Between a latch's turning hub and its flip-up lever sits this link. From the hub's axis at the door's face: a 3 mm pin, 24 long, 4.5 in front of the door, joins it to two hub lugs 16 across. A round shield on the hub reaches 5.2 below the axis. The link lifts 40° on that pin, then has to stop on the hub's 19 mm collar, 2 behind the door's face. A sprung ridge in the hub, 1 above the axis, with 40° flanks and its top near the door's face, should hold it at both ends. The lever's fork, 24 wide with a 12.4 gap, hinges on a 2.5 mm pin 9 below and 5.8 in front. A spring bolt 8 wide slides in this part toward the lever, and its 3.5 mm rod points at the hub. A lock's catch grips an edge 22.8 below the axis. A plastic scratch guard snaps over this part's back, with a 1.5 mm pip on each side, 15 below and 2.7 in front. Everything turns in a 28.5 mm bowl, no more than 10 off the door. From 4 in front of the door the bowl narrows to 22.6 at the door's face, and the hood around it ends 19 below the axis. Pulls of 50 N at the lever's end, 68 from the axis, are daily. Outdoors; 20,000 a year.

Two hinges, a bolt tunnel and a catch edge in one small body call for a casting: zinc, powder coated, with one slide for the tunnel and the pin holes drilled afterwards.

The top is a 24 mm round matching the lever's width. A hollow 16.4 wide takes the lugs and leaves an eye of about 3.6 for the pin on each side. The pin is a press fit here and turns in the hub. A heel with a 1.3 nose, 4.6 from the pin, rides over the sprung ridge.

The tongue is 11.6 wide and its tunnel 8.5 at the mouth, with walls of 1.5 at the sides, 1.3 in front and 0.8 behind. A keel closes the tunnel behind, supports the lever and ends in a lip with a 0.8 lead-in for the catch.

A 50 N pull bends the head with 50 × 68 = 3.4 N m. A half-ring yoke carries this from the keel around the lugs to the eyes. A 100 N pull would bring its corners about to yield, so that needs testing.

The model, in CadQuery:

```python
"""Head. X runs across, Y up and Z into the door, from the hub's axis at the door's face."""

from math import cos, radians, sin, tan
import cadquery as cq

DRAFT = 1
CORE_DRAFT = 2
WALL = 2
EDGE_R, SMALL_R, CORE_R, BREAK, GAP = 0.8, 0.5, 0.4, 0.3, 0.4
HEIGHT, CROWN_R = 9, 50  # hood and handle share one crowned face
PIN_D = 3
LEVER_PIN_D = 2.5
PRESS, RUN = -0.02, 0.1  # holes, over the size of their pins
HOOD_END = -19
LEVER_W = 24
LEVER_BACK = -3.6
TONGUE_W = 11.6
TONGUE_END = -20.2
TONGUE_R = 1.5
HEAD_CENTRE, SHOULDER, HEAD_BACK = -1.4, -5.2, -5
HEAD_PIN_Z, LEVER_PIN_Y, LEVER_PIN_Z = -4.5, -9, -5.8
THIN_FROM, EYE_TOP, EYE_END, EYE_BACK, HOLLOW_FLOOR = 6, 1, -10.5, -1.7, -7.5  # the head's back
YOKE_D, YOKE_BACK_D, YOKE_RAMP = 22.8, 21.5, 30  # ties the keel to the eyes, behind the fork's knuckles and inside the bowl
KEEL_W, KEEL_TOP, KEEL_END, KEEL_BACK, KEEL_R = 11.2, -4.5, -22.8, 0.1, 3  # ends 12.7 short of the lock's axis, to clear the key
LIP_TOP, LIP_BACK, LIP_LEAD = HOOD_END - GAP, 2.2, 0.8  # for the lock module's catch
GUARD_Y = -15
PIP_D = 1.5
PIP_Z = -2.7
TUNNEL_W, TUNNEL_FRONT, TUNNEL_BACK, TUNNEL_R, TUNNEL_END = 8.2, -7.6, -0.8, 2, -11.5
BOLT_Z = -3.6
BOLT_D = 3.5
LUG_OUT = 8
LUG_FOOT = 3.3
SHIELD_R = 5.2
HEEL_W, HEEL_R, HEEL_ARM, HEEL_AT, HEEL_FLAT, HEEL_TOE = 6.6, 1.3, 4.6, 30, 42, -2.5
RIDGE_Y = 1
NOSE = cq.Vector(HEEL_ARM * sin(radians(HEEL_AT)), HEAD_PIN_Z + HEEL_ARM * cos(radians(HEEL_AT)))


def at(z):
    return cq.Workplane("XY", origin=(0, 0, z))


def side(half_width):
    """The side view's plane, moved out to -X."""
    return cq.Workplane("YZ", origin=(-half_width, 0, 0))


def slope(length, angle=DRAFT):
    return length * tan(radians(angle))


def crown():
    """All that lies behind the crowned front."""
    return (
        cq.Workplane("XZ", origin=(0, 2 * CROWN_R, CROWN_R - HEIGHT))
        .circle(CROWN_R)
        .extrude(4 * CROWN_R)
    )


def behind_head(width):
    """All that lies behind the head's back: a thin top, an eye for the pin, and the tongue."""
    far = 3 * LEVER_W
    return (
        side(width / 2)
        .polyline([
            (far, HEAD_BACK),
            (THIN_FROM, HEAD_BACK),
            (EYE_TOP, EYE_BACK),
            (EYE_END, EYE_BACK),
            (TUNNEL_END, LEVER_BACK),
            (-far, LEVER_BACK),
            (-far, far),
            (far, far),
        ])
        .close()
        .extrude(width)
    )


def bolt_tunnel():
    """Room for the bolt and its spring, drawn out of the tongue's end."""
    mouth = cq.Sketch().rect(TUNNEL_W, TUNNEL_BACK - TUNNEL_FRONT).vertices().fillet(TUNNEL_R)
    bolt = (
        cq.Workplane("XZ", origin=(0, KEEL_TOP, BOLT_Z))
        .circle(BOLT_D / 2 + RUN)
        .extrude(KEEL_TOP - TUNNEL_END, taper=-DRAFT)
    )
    return (
        cq.Workplane("XZ", origin=(0, TUNNEL_END, (TUNNEL_FRONT + TUNNEL_BACK) / 2))
        .placeSketch(mouth)
        .extrude(2 * LEVER_W, taper=-DRAFT)
        .union(bolt)
    )


def keel(back):
    """Closes the tunnel behind the head's tongue; the lever lies on its end."""
    return (
        cq.Workplane("XY", origin=(0, (KEEL_TOP + KEEL_END) / 2, LEVER_BACK))
        .rect(KEEL_W, KEEL_TOP - KEEL_END)
        .extrude(back - LEVER_BACK, taper=DRAFT)
        .faces(">Z")
        .edges("|Y")
        .fillet(KEEL_R)
    )


# heel: rides over the plunger's ridge
spread = (90 + HEEL_FLAT - CORE_DRAFT) / 2
lean = radians(CORE_DRAFT + spread)
tip = NOSE + cq.Vector(cos(lean), sin(lean)) * (HEEL_R / cos(radians(spread)))
knee = cq.Vector(HEEL_TOE, tip.y - slope(tip.x - HEEL_TOE, HEEL_FLAT))
foot = HOLLOW_FLOOR - GAP
side_view = (
    cq.Sketch()
    .polygon([
        (tip.x, tip.y),
        (knee.x, knee.y),
        (knee.x - slope(knee.y - foot, CORE_DRAFT), foot),
        (tip.x + slope(tip.y - foot, CORE_DRAFT), foot),
        (tip.x, tip.y),
    ])
    .vertices(">>Y[-2]")
    .fillet(WALL)
    .reset()
    .vertices(">Y")
    .fillet(HEEL_R)
    .reset()
)
heel = (
    side(HEEL_W)
    .placeSketch(side_view)
    .extrude(2 * HEEL_W)
    .intersect(at(foot).rect(HEEL_W, LEVER_W).extrude(HEIGHT, taper=DRAFT))
)

# lip: the lock module's catch rides over its lead-in and drops into the tunnel's mouth
land = LIP_BACK - LIP_LEAD
lip = keel(LIP_BACK).cut(
    side(KEEL_W)
    .polyline([(KEEL_END, land), (KEEL_END + LIP_LEAD, LIP_BACK), (KEEL_END, LIP_BACK)])
    .close()
    .polyline([
        (LIP_TOP + slope(land - LEVER_BACK), LEVER_BACK),
        (0, LEVER_BACK),
        (0, LIP_BACK),
        (LIP_TOP - LIP_LEAD, LIP_BACK),
        (LIP_TOP, land),
    ])
    .close()
    .extrude(2 * KEEL_W)
)

rim = (
    cq.Workplane("XY")
    .moveTo(LEVER_W / 2, HEAD_CENTRE)
    .threePointArc((0, HEAD_CENTRE + LEVER_W / 2), (-LEVER_W / 2, HEAD_CENTRE))
    .lineTo(-LEVER_W / 2, SHOULDER)
    .lineTo(-TONGUE_W / 2, SHOULDER)
    .lineTo(-TONGUE_W / 2, TONGUE_END)
    .lineTo(TONGUE_W / 2, TONGUE_END)
    .lineTo(TONGUE_W / 2, SHOULDER)
    .lineTo(LEVER_W / 2, SHOULDER)
    .close()
)
outline = (
    cq.Sketch()
    .face(rim.val())
    .vertices(">>Y[1]")
    .fillet(EDGE_R)
    .reset()
    .vertices("<Y")
    .fillet(TONGUE_R)
    .reset()
)
block = at(EYE_BACK).placeSketch(outline).extrude(-HEIGHT, taper=DRAFT)

head = (
    block.intersect(crown())
    .faces("<Z")
    .edges()
    .fillet(SMALL_R)
    .cut(behind_head(2 * LEVER_W))
    .union(keel(KEEL_BACK))
    .union(lip)
)

# yoke: carries the pull on the door from the keel round the hub's lugs to the eyes
yoke_round = (
    cq.Workplane("XZ")
    .polyline([
        (0, LEVER_BACK),
        (YOKE_D / 2, LEVER_BACK),
        (YOKE_D / 2, EYE_BACK),
        (YOKE_BACK_D / 2, KEEL_BACK),
        (0, KEEL_BACK),
    ])
    .close()
    .revolve(360, (0, 0, 0), (0, 1, 0))
)
yoke_ramp = (
    side(LEVER_W)
    .polyline([
        (EYE_TOP - slope(-HEIGHT - EYE_BACK, YOKE_RAMP), -HEIGHT),
        (EYE_TOP - slope(HEIGHT - EYE_BACK, YOKE_RAMP), HEIGHT),
        (-LEVER_W, HEIGHT),
        (-LEVER_W, -HEIGHT),
    ])
    .close()
    .extrude(2 * LEVER_W)
)
yoke = (
    at(EYE_BACK)
    .circle(LEVER_W)
    .extrude(KEEL_BACK - EYE_BACK)
    .union(block)
    .edges(
        cq.selectors.BoxSelector(
            (-LEVER_W / 2 - 1, TONGUE_END - 1, EYE_BACK - BREAK),
            (LEVER_W / 2 + 1, LEVER_W / 2 + 1, EYE_BACK + BREAK),
            boundingbox=True,
        )
    )
    .fillet(CORE_R)
    .intersect(yoke_round)
    .intersect(yoke_ramp)
)

# Hollow for the hub's lugs and shield
hollow = (
    cq.Sketch()
    .push([(0, HEAD_CENTRE)])
    .circle(LEVER_W / 2 - WALL)
    .reset()
    .push([(0, -LUG_FOOT - RUN + LEVER_W / 2)])
    .rect(2 * LUG_OUT + GAP, LEVER_W, mode="i")
    .reset()
    .push([(0, RIDGE_Y)])
    .circle(RIDGE_Y + SHIELD_R + BREAK)
    .reset()
    .clean()
    .vertices()
    .fillet(EDGE_R)
    .reset()
)
hollow_core = (
    at(HOLLOW_FLOOR)
    .placeSketch(hollow)
    .extrude(HEIGHT, taper=-CORE_DRAFT)
    .faces("<Z")
    .edges()
    .fillet(CORE_R)
)

cross_holes = (
    side(LEVER_W)
    .moveTo(0, HEAD_PIN_Z)
    .circle((PIN_D + PRESS) / 2)
    .moveTo(LEVER_PIN_Y, LEVER_PIN_Z)
    .circle(LEVER_PIN_D / 2)
    .moveTo(GUARD_Y, PIP_Z)
    .circle((PIP_D + RUN) / 2)
    .extrude(2 * LEVER_W)
)

result = (
    head.union(yoke)
    .cut(hollow_core)
    .union(heel)
    .cut(bolt_tunnel())
    .cut(cross_holes)
)
```
